Eight of these are needed: the first leg segment of a small dancing spider, off-white, from hip to upper knee. Datum: the hip point, x outward, z toward the leg's back, in mm.

At the hip its back, at z = 5, lies in a channel 8.4 wide and 1.2 deep, up to x = 8.2. Thread-forming screws, 2.2 in diameter and 13 long, go up into that seat at x = 0.8 and 6, with heads 4.2 across and 1.8 high. The root takes up to 100 N mm when the spider is pressed down.

At the knee the next segment's round end, radius 5, rolls against this one, its centre 10.4 from x = 44, z = 0. A double leaf spring joins them. Its tail, 5 wide and 2.25 thick, lies 14 to 20.1 inward of x = 44, on a line 2.9 above the axis there and dipping inward at 16°. A 2.2 hole crosses the tail at 16.6.

A 0.8 tendon pulling up to 1.9 N runs along the underside from a ring near the body's middle. A 0.5 cord loop limits the knee.

The leg needs stiffness along its length and a precise pocket for the spring. PETG printed on its back puts the layers along the leg and leaves the underside's details facing up.

The bar is 8 wide and 10 deep, with round ends 44 mm apart. Across the outer hip screw at least 5.5 x 6.8 mm is left, so 100 N mm gives 100 / (5.5 x 6.8² / 6) = 2.4 MPa. The spring pocket sets the size, not strength.

At the knee, two 1.3 mm cheeks flank a hollow. A funnel leads the spring into a 5.2 x 2.45 mm slot whose floor stays 0.5 mm clear of the tail. A 1.7 mm pilot hole from below takes an M2 set screw that pins the tail, so a spring can be changed.

Two guide blocks with 1.6 mm bores carry the tendon 6.5 mm below the axis, and chamfered mouths spare it. Inward of the first guide the underside falls away at 18°, and the hip screws' heads are sunk into it, clear of the tendon. Two 1.2 mm holes take the cord.

CAD program (build123d, mm):

```python
"""Femur."""

from build123d import *

DEPTH, WIDTH, SPAN = 10, 8, 44  # SPAN lies between the centres of the two round ends
CHEEK, BACK_WALL, EDGE = 1.3, 1, 0.4
LIPS, CHIN = {"upper": -4, "lower": 2.2}, 2  # how far the back reaches past the cheeks' centre at each knee, and how far the underside stops short of it
GUIDES_AT = (10.5, 33.5)
GUIDE_LENGTH, GUIDE_WIDTH, GUIDE_HEIGHT, GUIDE_BORE = 4, 4, 3.4, 1.6
GUIDE_MOUTH = 0.3  # a chamfer that spares the tendon
GUIDE_Z = -DEPTH / 2 - 1.5
LEAF, LEAF_WIDTH = 0.2, 5
HEM_RADIUS, HEM_GAP = 0.8, 0.05  # at the strip's open end a hem keeps the leaves apart
LEAF_GAP = 2 * HEM_RADIUS + LEAF + HEM_GAP
SLOTS = {"upper": (16, 2.9), "lower": (13, 1.9)}  # each knee's slots: their rise, and their height at the cheeks' centre, which lifts the bows over the cheeks
SLOT_PLAY, SLOT_END_PLAY, FUNNEL = 0.2, 0.5, 3  # the set screw places a tail, and the slot's floor stays clear of it
FLEX = 14
TAIL = 5
SPRING_SCREW_AT, SPRING_SCREW_LENGTH, SPRING_SCREW_HEAD = FLEX + 2.6, 8, -2.8  # a set screw, sunk in the underside and painted over, pins each tail
SPRING_PILOT = 1.7
CORD_HOLE = 1.2
CORD_AT = 5
CORD_SPREAD = 2.8
HIP_SCREWS = {0.8: 4.6, 6: 3.2}
ROOT_RELIEF = 18  # degrees by which the femur's underside falls away from the taut tendon
CLEAR = 2.5
HEAD_ROOM = 4.8
ON_BASE = (Align.CENTER, Align.CENTER, Align.MIN)
OUTER_END = Pos(SPAN, 0, 0) * Rot(0, 0, 180)


def slot(knee):
    """A spring's middle line at the cheeks' centre; X runs into the segment."""
    rise, height = SLOTS[knee]
    return Pos(0, 0, height) * Rot(0, rise, 0)


def spring_screw_seat(knee):
    return slot(knee) * Pos(SPRING_SCREW_AT, 0, SPRING_SCREW_HEAD)


def knee_room(knee):
    """The hollow between the cheeks, the funnel that leads the spring into its slot, and the set screw's pilot hole."""
    size = (LEAF_WIDTH + SLOT_PLAY, 2 * LEAF + LEAF_GAP + SLOT_PLAY)
    with BuildPart() as room:
        with BuildSketch(Plane.XZ):
            with Locations((-LIPS[knee], 0)):
                Rectangle(DEPTH, DEPTH, align=(Align.MAX, Align.MIN))
            with Locations((CHIN, 0)):
                Rectangle(DEPTH, DEPTH, align=(Align.MAX, Align.MAX))
            with Locations((FLEX - FUNNEL + 0.5, 0)):
                Rectangle(FLEX + DEPTH / 2, DEPTH - 2 * BACK_WALL, align=(Align.MAX, Align.CENTER))
        extrude(amount=WIDTH / 2 - CHEEK, both=True)
        with BuildSketch(Plane(slot(knee) * Plane.YZ.offset(FLEX - FUNNEL).location)):
            Rectangle(WIDTH - 2 * CHEEK, 2 * FUNNEL)
        with BuildSketch(Plane(slot(knee) * Plane.YZ.offset(FLEX).location)):
            Rectangle(*size)
        loft()
        with BuildSketch(Plane(slot(knee) * Plane.XZ.location)):
            SlotCenterPoint((FLEX, 0), (FLEX + TAIL + SLOT_END_PLAY - SLOT_PLAY / 2, 0), size[1])
        extrude(amount=size[0] / 2, both=True)
        with Locations(spring_screw_seat(knee) * Pos(0, 0, -1)):
            Cylinder(SPRING_PILOT / 2, SPRING_SCREW_LENGTH + 1.6, align=ON_BASE)
    return room.part


def make_segment(guides_at=GUIDES_AT, **knee_ends):
    """A bar with round ends and tendon guides, hollow at each of its knees. The end at the upper knee takes the check cord."""
    rooms = [end * knee_room(knee) for knee, end in knee_ends.items()]
    with BuildPart() as guide:
        with BuildSketch(Plane.YZ) as block:
            with Locations((0, -DEPTH / 2)):
                Rectangle(GUIDE_WIDTH, GUIDE_HEIGHT, align=(Align.CENTER, Align.MAX))
            fillet(block.vertices().group_by(Axis.Y)[0], 0.8)
            with Locations((0, GUIDE_Z)):
                Circle(GUIDE_BORE / 2, mode=Mode.SUBTRACT)
        extrude(amount=GUIDE_LENGTH / 2, both=True)
        chamfer(guide.edges().filter_by(lambda edge: edge.is_closed), GUIDE_MOUTH)
    with BuildPart() as segment:
        with BuildSketch(Plane.XZ):
            SlotCenterPoint((SPAN / 2, 0), (0, 0), DEPTH)
        extrude(amount=WIDTH / 2, both=True)
        chamfer(segment.faces().filter_by(Axis.Y).edges(), EDGE)
        add(rooms, mode=Mode.SUBTRACT)
        with Locations(*[(x, 0, 0) for x in guides_at]):
            add(guide.part)
        if "upper" in knee_ends:
            with Locations(*[knee_ends["upper"] * Pos(CORD_AT, side * CORD_SPREAD / 2, -DEPTH / 2) for side in (-1, 1)]):
                Cylinder(CORD_HOLE / 2, BACK_WALL, align=ON_BASE, mode=Mode.SUBTRACT)
    return segment.part


bar = make_segment(upper=OUTER_END)
with BuildPart() as femur:
    add(bar)
    with BuildSketch(Plane.XY.offset(-DEPTH / 2)):  # the screws' heads lie sunk, clear of the tendon
        SlotCenterPoint((sum(HIP_SCREWS) / 2, 0), (min(HIP_SCREWS), 0), HEAD_ROOM + 0.2)
    extrude(amount=min(HIP_SCREWS.values()) - 0.3, mode=Mode.SUBTRACT)
    for x, sunk in HIP_SCREWS.items():
        with Locations(Location((x, 0, -DEPTH / 2), (180, 0, 0))):
            CounterBoreHole(CLEAR / 2, HEAD_ROOM / 2, sunk)
    with BuildSketch(Plane.XZ):
        with Locations(Pos(GUIDES_AT[0] - GUIDE_LENGTH / 2, -DEPTH / 2) * Rot(0, 0, -ROOT_RELIEF)):
            Rectangle(2 * DEPTH, DEPTH, align=(Align.MAX, Align.MAX))
    extrude(amount=WIDTH, both=True, mode=Mode.SUBTRACT)

result = femur.part
```
